A servo's flat lead leaves through a notch in the end wall, and this part must seal it there against dust and splashes. Datum: centre of the lead at the wall's outer face, z up.

- Wall: 1.2 mm thick.
- Notch: 6 mm wide at z −4.6, sides leaning in by 3°, top at z 2.2. A cover closes it from below.
- Lead: three 1.3 mm cores side by side, touching.
- The cover's 0.6 mm ring seal passes underneath, in a channel 0.45 mm high that runs from 0.47 to 1.25 mm inside the outer face.
- The cover's lip stands just inside the wall and rises 0.7 mm above the seam.
- The control board's edge lies 1.4 mm inside the outer face, and its top is 1.7 mm above the seam, at z −2.9.
- The 40 mm case must still pass a 41 mm opening, so no more than 1 mm may stand out.
- It is fitted on the lead before the case is closed.
- 20,000 a year.

Rubber can fill the notch and grip the lead at once, and I take NBR. It is pressed in a mould, with a side core for the lead's holes.

The body is 0.15 mm wider than the notch on each side and 0.5 mm taller, so closing the cover squeezes it against all the edges. The three holes are 1.15 mm for 1.3 mm cores, joined by a 0.5 mm slit for the webs of the ribbon.

A flange inside and a nose outside, both 7.6 × 5.4 mm, overlap the notch by about 1 mm a side and 0.5 mm at the top, and trap the wall between them. The nose tapers and stands out only 0.8 mm, which passes the opening. Underneath, a 0.45 mm step carries the seal's channel across without a break, and a taller step behind it clears the cover's lip. The flange's lower edge is drawn at z −2.7, 0.2 mm above the board.

CAD program (CadQuery, mm):

```python
"""Lead grommet."""

import cadquery as cq

WALL = 1.2
DRAFT = 0.5
LOW_SEAM = 2.4  # bottom cover to middle case
GLAND_H = 0.45
GLAND_W = 0.78
LIP_PLAY = 0.05
BOARD_Z = 3.3
BOARD_T = 0.8
LEAD_Z, WIRE_D, NOTCH_W, NOTCH_TOP = 7, 1.3, 6, 9.2
GROMMET_W, GROMMET_H, GROMMET_FLANGE, GROMMET_NOSE = 7.6, 5.4, 0.9, 0.8  # case and nose pass the standard tray's cut-out of 41 x 20.5
GROMMET_SQUEEZE, GROMMET_RISE, RIBBON_WEB = 0.15, 0.5, 0.5  # it is larger than its notch, and grips the lead
BOARD_TOP = BOARD_Z + BOARD_T
LOW_GLAND = WALL + LIP_PLAY - GLAND_W


def lead_notch(wider=0.0, higher=0.0):
    return (
        cq.Workplane("XY", origin=(0, 0, LOW_SEAM - LEAD_Z))
        .rect(4 * WALL, NOTCH_W + 2 * wider)
        .extrude(NOTCH_TOP + higher - LOW_SEAM, taper=3)
    )


def ribbon_hole(length):
    """Three joined holes, each smaller than its core."""
    cores = (
        cq.Workplane("YZ")
        .pushPoints([(-WIRE_D, 0), (0, 0), (WIRE_D, 0)])
        .circle((WIRE_D - GROMMET_SQUEEZE) / 2)
        .extrude(length, both=True)
    )
    web = cq.Workplane("YZ").rect(2 * WIRE_D, RIBBON_WEB).extrude(length, both=True)
    return cores.union(web)


def make_lead_grommet():
    """Its origin lies where the lead passes the end wall's outer face."""
    bottom = LOW_SEAM - LEAD_Z
    wall = (
        cq.Workplane("XY", origin=((WALL + 0.1) / 2, 0, bottom))
        .rect(WALL + 0.1, 2 * NOTCH_W)
        .extrude(NOTCH_TOP - bottom, taper=DRAFT)
    )
    gland = cq.Workplane("XY", origin=(LOW_GLAND, 0, bottom)).box(
        2 * WALL - LOW_GLAND, 2 * NOTCH_W, GLAND_H, centered=(False, True, False)
    )
    board = cq.Workplane("XY", origin=(WALL, 0, bottom)).box(
        WALL, 2 * NOTCH_W, BOARD_TOP - LOW_SEAM, centered=(False, True, False)
    )
    flange = (
        cq.Workplane("YZ", origin=(WALL + 0.1, 0, 0))
        .rect(GROMMET_W, GROMMET_H)
        .extrude(GROMMET_FLANGE)
        .edges("|X")
        .fillet(0.6)
    )
    flange_core = (
        cq.Workplane("YZ", origin=(WALL - 0.1, 0, 0))
        .rect(NOTCH_W - 1, GROMMET_H - 1.4)
        .extrude(GROMMET_FLANGE)
    )
    nose = (
        cq.Workplane("ZY")
        .placeSketch(cq.Sketch().rect(GROMMET_H, GROMMET_W).vertices().fillet(1.2))
        .extrude(GROMMET_NOSE, taper=12)
    )
    nose_core = (
        cq.Workplane("ZY", origin=(0.4, 0, 0))
        .rect(GROMMET_H - 1.4, NOTCH_W - 1)
        .extrude(0.8)
    )
    return (
        lead_notch(GROMMET_SQUEEZE, GROMMET_RISE)
        .intersect(wall)
        .cut(gland)
        .cut(board)
        .union(flange)
        .union(flange_core)
        .union(nose)
        .union(nose_core)
        .cut(ribbon_hole(2 * (WALL + GROMMET_FLANGE)))
    )


result = make_lead_grommet()
```
